Each side of a watch hand remover has a link that pushes the jaw's upper end outward when the handle goes down. Take the handle-side pivot as datum; it is 3.9 mm off the tool's axis.

At rest the jaw pivot is 26.4 mm below it and 13.2 mm off the axis. At full lift it is 18.7 mm below and 24.7 mm off. Both pivots are 1.2 mm rivets in slits 0.9 mm wide, and each slit leaves at least 1.6 mm from the pivot's centre to its floor.

Two stops act on the link. At rest it must lean on a 5 mm cylinder round the axis, which spans 2 to 10 mm below the datum. At full lift its edge lies on a face in the jaw, 1.5 mm from the line between the pivots.

The force along it is about 5 N. It swings dry or lightly oiled, indoors. The yearly number is 10,000.

Both pivot positions give the same length, 28 mm between holes. At 5 N the link is hardly stressed, so wear in the eyes and the two stops decide the design.

It is blanked from 0.8 mm case-hardening steel strip, then tumbled, case-hardened and blackened. The eyes are 1.3 mm, free on the rivets. The link is 3 mm wide with round ends, so it clears the slit floors by at least 0.1 mm and its straight edge meets the jaw's stop face. The 0.85 mm webs beside the eyes are wider than the strip is thick, as the punch needs.

A straight link would swing in too far before it touched the cylinder. A round bump of 1.5 mm radius, standing 1.7 mm proud of the edge and 5.1 mm from the handle pivot, stops it at the rest angle. Fillets of 0.4 mm blend it in. The flat blank is turned over for the other side, so one tool makes both.

The model, in CadQuery:

```python
"""Long link, from its jaw pivot: X runs to the handle pivot, and -Y faces the tool's axis."""

from math import asin, cos, degrees, radians, sin, sqrt
import cadquery as cq

STRIP = 0.8
RIVET_EYE = 1.3
JAW_ANGLE = 27
JAW_ELBOW = cq.Vector(18.6, 0.3)
JAW_TIP = cq.Vector(-7.3, -1.3)
LINK_L, LINK_W, BUMP_AT, BUMP_R, LINK_BLEND = 28, 3, 22.9, 1.5, 0.4
STOP_D = 5
YOKE_PITCH = 7.8


def turned(vector, angle):
    a = radians(angle)
    return cq.Vector(vector.x * cos(a) - vector.y * sin(a), vector.x * sin(a) + vector.y * cos(a))


def polar(length, angle):
    return turned(cq.Vector(length, 0), angle)


KNUCKLE = turned(JAW_TIP, JAW_ANGLE) * -1
ELBOW = KNUCKLE + turned(JAW_ELBOW, JAW_ANGLE)
LINK_ANGLE = degrees(asin((YOKE_PITCH / 2 - ELBOW.y) / LINK_L))

bump_out = ((ELBOW + polar(BUMP_AT, LINK_ANGLE)).y - STOP_D / 2 - BUMP_R) / cos(radians(LINK_ANGLE))
bump_half = sqrt(BUMP_R**2 - (bump_out - LINK_W / 2) ** 2)  # half the bump's width at the link's edge

link = (
    cq.Workplane("XY", origin=(0, 0, -STRIP / 2))
    .moveTo(0, -LINK_W / 2)
    .lineTo(BUMP_AT - bump_half, -LINK_W / 2)
    # the bump rests on the stop sleeve
    .threePointArc((BUMP_AT, -bump_out - BUMP_R), (BUMP_AT + bump_half, -LINK_W / 2))
    .lineTo(LINK_L, -LINK_W / 2)
    .threePointArc((LINK_L + LINK_W / 2, 0), (LINK_L, LINK_W / 2))
    .lineTo(0, LINK_W / 2)
    .threePointArc((-LINK_W / 2, 0), (0, -LINK_W / 2))
    .close()
    .pushPoints([(0, 0), (LINK_L, 0)])
    .circle(RIVET_EYE / 2)
    .extrude(STRIP)
    .edges("|Z")
    .filter(lambda e: abs(e.Center().x - BUMP_AT) < BUMP_R + 0.1)
    .fillet(LINK_BLEND)
)

result = link
```
